A cam in a plane's lever cap presses down on the chipbreaker to clamp the blade. As the cam turns it would drag the blade out of its setting. This piece goes between them and takes the drag.

Lengths are from the cam's pin, "ahead" being toward the cutting edge:
- The cap's flat underside lies 5.5 mm above the chipbreaker and is at least 19 mm wide.
- The piece is fixed to the cap by a 2.5 mm rivet, 29.5 mm ahead.
- The closed cam, 6.5 mm wide, bears from 0.8 mm ahead to 6 mm behind.
- It presses with 280 N. Closing drags the piece toward the rivet with up to 60 N, and opening pulls it the other way.
- It must give as the cap flexes.
- 20,000 a year, for damp workshops.

The drag has to go into the cap while the far end stays free to move up and down. A thin strip does both: it is stiff along its length and soft across it. I use spring steel 0.5 mm thick and 12 mm wide, stamped, bent and blackened.

The strip lies flat against the cap round a 2.7 mm rivet hole, slopes down over about 20 mm, and ends in a flat foot on the chipbreaker. The foot runs from 1.5 mm ahead of the pin to 6.5 mm behind it, so the closed cam bears wholly on it.

Closing pushes the sloping part endways. As a pinned strut 21 mm long it would buckle at about 580 N, far above the 60 N drag. At the rivet hole the pull makes about 13 MPa. The bends have a 4 mm inside radius, eight times the thickness.

The model, in CadQuery:

```python
"""Leaf spring.

x runs back from the cutting edge, with the cam's pin at x = 93.5; z runs up from the chipbreaker's underside.
"""

import math

import cadquery as cq

BREAKER_T = 2
PLAY = 0.2
CAP_UNDER = 7.5
LEAF_T, LEAF_W, LEAF_U, LEAF_R = 0.5, 12, (59, 71, 91.5, 100), 4
LEAF_PIN_U = 64
LEAF_PIN_D = 2.5

LEAF_LINE = list(zip(LEAF_U, [CAP_UNDER - LEAF_T / 2] * 2 + [BREAKER_T + LEAF_T / 2] * 2))

# The bends of the upper and lower sides lie this far along x from those of the middle line
slope = math.atan2(LEAF_LINE[1][1] - LEAF_LINE[2][1], LEAF_U[2] - LEAF_U[1])
shift = LEAF_T / 2 * math.tan(slope / 2)
shifts = (0, shift, shift, 0)
upper = [(u + s, v + LEAF_T / 2) for (u, v), s in zip(LEAF_LINE, shifts)]
lower = [(u - s, v - LEAF_T / 2) for (u, v), s in zip(LEAF_LINE, shifts)]


def bend_edge(point):
    """Selects the edge across the strip at a point of its section."""
    return cq.selectors.NearestToPointSelector((point[0], 0, point[1]))


leaf = (
    cq.Workplane("XZ")
    .polyline(upper + lower[::-1])
    .close()
    .extrude(LEAF_W / 2, both=True)
)

# Inside and outside of the two bends
leaf = leaf.edges("|Y").edges(bend_edge(lower[1]) + bend_edge(upper[2])).fillet(LEAF_R)
leaf = leaf.edges("|Y").edges(bend_edge(upper[1]) + bend_edge(lower[2])).fillet(LEAF_R + LEAF_T)

# Rounded corners and the pin hole
leaf = leaf.edges("|Z").fillet(2)
leaf = (
    leaf.faces(">Z")
    .workplane(origin=(LEAF_PIN_U, 0, CAP_UNDER))
    .hole(LEAF_PIN_D + PLAY)
)

result = leaf
```
